Four SFP+ transceivers sit side by side in a metal cage on a circuit board. This part is the cage's roof, outer sides and rear. Datum: middle of the mouth, on the board; y runs inward, z away from the board.

- Four openings, 14 x 8.95, pitch 14.25, from z = 0.5. Module shoulders stop on the mouth.
- Dividers at x = 0 and ±14.25, with roof lugs 2.5 long at y = 4.5, 16, 29 and 42.
- Floor plate, z 0.25 to 0.5, y 0 to 36, slotted for the sides at y = 4.5 and every 4 from 14 to 34.
- Plated board holes, 1.05: x = −28.5, y 14/22/30/41; x = 28.5, y 18/26/34/45. Board 3 thick, with a second cage on its other face.
- An ejector plate bears on the rear from y = 48.8, with 13 N a port. It covers z = 1 to 5.1; above that it has only posts 4 wide at x = ±14.25, whose arms lean forward into the ports.
- Grounding fingers 3 wide hook over the mouth: three per port on the roof, two per side at z = 2.6 and 7.35. They may not protrude.
- Tracks pass under the rear.
- Cooling air passes through.
- 120,000 a year.

At 120,000 a year a progressive die is the natural process, and one folded strip can give roof, sides and rear. I choose 0.25 mm nickel silver: it conducts, it springs, and its cut edges need no plating.

The sides end in needle-eye pins 1.2 wide. Their corners, in 0.25 sheet, meet the wall of a 1.05 hole at a width of 1.02, so the pins close by 0.18. They are 2.5 long, so pins from two cages would meet in a 3 mm board. The right side's pins are set 4 mm further back, and a cage turned over on the other face then misses them.

Lugs on the sides pass through the floor plate and fold over. Slots in the roof do the same for the dividers.

Notches of 3.3 x 0.6 in the mouth take the finger hooks, so the rest of the edge stays free as the modules' stop. A tab in each side presses up to 0.75 into the port to ground the module. The rear stops 0.3 above the board for the tracks. Holes of 2.5 in roof and rear let air through.

The model, in FreeCAD:

```python
"""Cage shell."""

import math

import FreeCAD as App
import Part
from FreeCAD import Vector

PORT_W, PORT_H, CAGE_L, CAGE_T = 14, 8.95, 48.8, 0.25
PORT_PITCH = PORT_W + CAGE_T
PORT_X = [(i - 1.5) * PORT_PITCH for i in range(4)]
WALL_X = [(i - 2) * PORT_PITCH for i in range(5)]
FLOOR_Z, FLOOR_L = 0.5, 36
CAGE_W, CAGE_H, CAGE_BEND = 4 * PORT_PITCH + CAGE_T, FLOOR_Z + PORT_H + CAGE_T, 2 * CAGE_T
PIN_Y = (14, 22, 30, 41)
PIN_SHIFT = 4
LEG_W = 2.5
PIN_SIDE, PIN_EYE, PIN_EYE_Z = [(0.2, -2.5), (0.6, -1.8), (0.6, -0.8), (0.45, 0)], (0.4, 1.6), -1.25  # needle eye, closed by its hole
REAR_GAP = 0.3
LUG_Y, REAR_LUG_Y, LUG_L, LUG_FOLD, SLOT_PLAY = (4.5, 16, 29, 42), 34, LEG_W, 1, 0.05  # the walls' lugs, folded over roof and floor
LUG_PATH = [(0, -CAGE_T), (0, CAGE_T / 2), (LUG_FOLD - CAGE_T / 2, CAGE_T / 2)]
CAGE_VENT_D, REAR_VENT_Z = 2.5, 6.5
ROOF_VENTS = [(x + dx, y) for x in PORT_X for dx in (-3, 3) for y in range(22, 47, 6)]
CAGE_REAR_VENTS = [x + dx for x in PORT_X for dx in (-4, 0, 4)]
TAB_PATH, TAB_SLIT = [(3.5, 0), (4, 0), (14, 0.75), (15, 0.5)], 0.3  # (y, reach into the port): tabs that ground and steady a module
WALL_TAB_W = 2.2
WALL_TAB_Z = FLOOR_Z + PORT_H / 2
FINGER_W = 3
FINGER_PITCH = PORT_PITCH / 3
MOUTH_NOTCH = (FINGER_W + 0.3, 0.6)  # keeps a pressed finger's curl behind the mouth, on which a module's shoulder stops (INF-8074)
ROOF_FINGERS = [x + i * FINGER_PITCH for x in PORT_X for i in (-1, 0, 1)]
SIDE_FINGERS = [WALL_TAB_Z + s * FINGER_PITCH / 2 for s in (-1, 1)]

X, Y, Z = Vector(1, 0, 0), Vector(0, 1, 0), Vector(0, 0, 1)


def bent(origin, x_dir, y_dir, path, t, r):
    """The section of sheet t thick, bent to the inside radius r along a middle line."""
    z_dir = x_dir.cross(y_dir)
    points = [origin + x_dir * u + y_dir * v for u, v in path]
    normals = [z_dir.cross(b - a).normalize() for a, b in zip(points, points[1:])]
    bends = []
    for p, n, m in zip(points[1:], normals, normals[1:]):
        radius = math.copysign(r + t / 2, n.cross(m).dot(z_dir))  # positive for a bend to the left
        center = p + (n + m) * (radius / (1 + n.dot(m)))
        bends.append((center, radius, (n, (n + m).normalize(), m)))

    start, end = normals[0] * (t / 2), normals[-1] * (t / 2)
    first = last = points[0] + start
    section = []
    for center, radius, directions in bends:
        a, b, c = [center - n * (radius - t / 2) for n in directions]
        section += [Part.LineSegment(last, a), Part.Arc(a, b, c)]
        last = c
    section.append(Part.LineSegment(last, points[-1] + end))
    section.append(Part.LineSegment(points[-1] + end, points[-1] - end))
    last = points[-1] - end
    for center, radius, directions in reversed(bends):
        a, b, c = [center - n * (radius + t / 2) for n in directions]
        section += [Part.LineSegment(last, c), Part.Arc(c, b, a)]
        last = a
    section.append(Part.LineSegment(last, points[0] - start))
    section.append(Part.LineSegment(points[0] - start, first))
    return Part.Face(Part.Wire([s.toShape() for s in section]))


def floor_lugs(shift):
    """One at the mouth, and one in a slot that this wall's legs leave free."""
    return LUG_Y[0], REAR_LUG_Y - shift


def cage_wall(x, top, shift):
    """A wall of the cage in (y, z): it stands on the floor, and on the board by legs that end in needle-eye pins."""
    x0 = x - CAGE_T / 2

    def plate(outline):
        points = [Vector(x0, y, z) for y, z in outline]
        return Part.Face(Part.makePolygon(points + points[:1])).extrude(X * CAGE_T)

    wall = plate([(0, FLOOR_Z), (FLOOR_L, FLOOR_Z), (FLOOR_L, 0), (CAGE_L, 0), (CAGE_L, top), (0, top)])
    # the lugs' roots
    parts = [
        Part.makeBox(CAGE_T, LUG_L, CAGE_T, Vector(x0, y - LUG_L / 2, FLOOR_Z - CAGE_T)) for y in floor_lugs(shift)
    ]
    eye_r = PIN_EYE[0] / 2
    eye_top, eye_bottom = [PIN_EYE_Z + s * (PIN_EYE[1] / 2 - eye_r) for s in (1, -1)]
    for y in PIN_Y:
        y += shift
        leg = Part.makeBox(CAGE_T, LEG_W, FLOOR_Z, Vector(x0, y - LEG_W / 2, 0))
        pin = plate([(y + w, z) for w, z in PIN_SIDE] + [(y - w, z) for w, z in PIN_SIDE[::-1]])
        a, b = Vector(x0, y + eye_r, eye_bottom), Vector(x0, y + eye_r, eye_top)
        c, d = Vector(x0, y - eye_r, eye_top), Vector(x0, y - eye_r, eye_bottom)
        eye = [
            Part.LineSegment(a, b),
            Part.Arc(b, Vector(x0, y, eye_top + eye_r), c),
            Part.LineSegment(c, d),
            Part.Arc(d, Vector(x0, y, eye_bottom - eye_r), a),
        ]
        eye = Part.Face(Part.Wire([e.toShape() for e in eye])).extrude(X * CAGE_T)
        parts += [leg, pin.cut(eye)]
    return wall.fuse(parts).removeSplitter()


half, top, corner = WALL_X[-1], CAGE_H - CAGE_T / 2, CAGE_BEND + CAGE_T / 2
back, rear_w = CAGE_L + CAGE_T / 2, CAGE_W - 2 * corner

# roof, side walls and rear
shell = bent(
    Vector(0, 0, 0),
    X,
    Z,
    [(-half, CAGE_H - corner), (-half, top), (half, top), (half, CAGE_H - corner)],
    CAGE_T,
    CAGE_T,
).extrude(Y * (CAGE_L + CAGE_T - corner))
for x, shift in ((-half, 0), (half, PIN_SHIFT)):
    shell = shell.fuse(cage_wall(x, CAGE_H - corner, shift))
rear = bent(
    Vector(-rear_w / 2, 0, 0),
    Y,
    Z,
    [(CAGE_L + CAGE_T - corner, top), (back, top), (back, REAR_GAP)],
    CAGE_T,
    CAGE_T,
).extrude(X * rear_w)
shell = shell.fuse(rear).removeSplitter()

# vents, and slots for the inner walls' lugs
roof_z = CAGE_H - CAGE_T
cuts = [Part.makeCylinder(CAGE_VENT_D / 2, CAGE_T, Vector(x, y, roof_z)) for x, y in ROOF_VENTS]
slot_w, slot_l = CAGE_T + SLOT_PLAY, LUG_L + SLOT_PLAY
cuts += [
    Part.makeBox(slot_w, slot_l, CAGE_T, Vector(x - slot_w / 2, y - slot_l / 2, roof_z))
    for x in WALL_X[1:-1]
    for y in LUG_Y
]
cuts += [Part.makeCylinder(CAGE_VENT_D / 2, CAGE_T, Vector(x, CAGE_L, REAR_VENT_Z), Y) for x in CAGE_REAR_VENTS]

# notches at the mouth, in the roof and through both sides
notch_w, notch_l = MOUTH_NOTCH
cuts += [Part.makeBox(notch_w, notch_l, CAGE_T, Vector(x - notch_w / 2, 0, roof_z)) for x in ROOF_FINGERS]
cuts += [Part.makeBox(CAGE_W, notch_l, notch_w, Vector(-CAGE_W / 2, 0, z - notch_w / 2)) for z in SIDE_FINGERS]
shell = shell.cut(cuts)

# tabs, slit free and bent into the ports
slit_l = TAB_PATH[-1][0] - TAB_PATH[0][0] + TAB_SLIT
slit_w = WALL_TAB_W + 2 * TAB_SLIT
for s in (1, -1):
    slit = Part.makeBox(
        CAGE_T, slit_l, slit_w, Vector(s * half - CAGE_T / 2, TAB_PATH[0][0], WALL_TAB_Z - slit_w / 2)
    )
    tab = bent(
        Vector(s * half, 0, WALL_TAB_Z - WALL_TAB_W / 2), Y, Vector(-s, 0, 0), TAB_PATH, CAGE_T, CAGE_T
    ).extrude(Z * WALL_TAB_W)
    shell = shell.cut(slit).fuse(tab)

# lugs, folded flat onto the floor
for s, shift in ((-1, 0), (1, PIN_SHIFT)):
    for y in floor_lugs(shift):
        origin = Vector(s * half, y - LUG_L / 2, FLOOR_Z - CAGE_T)
        lug = bent(origin, Vector(-s, 0, 0), Vector(0, 0, -1), LUG_PATH, CAGE_T, SLOT_PLAY).extrude(Y * LUG_L)
        shell = shell.fuse(lug)

result = shell.removeSplitter()
Part.show(result)
```
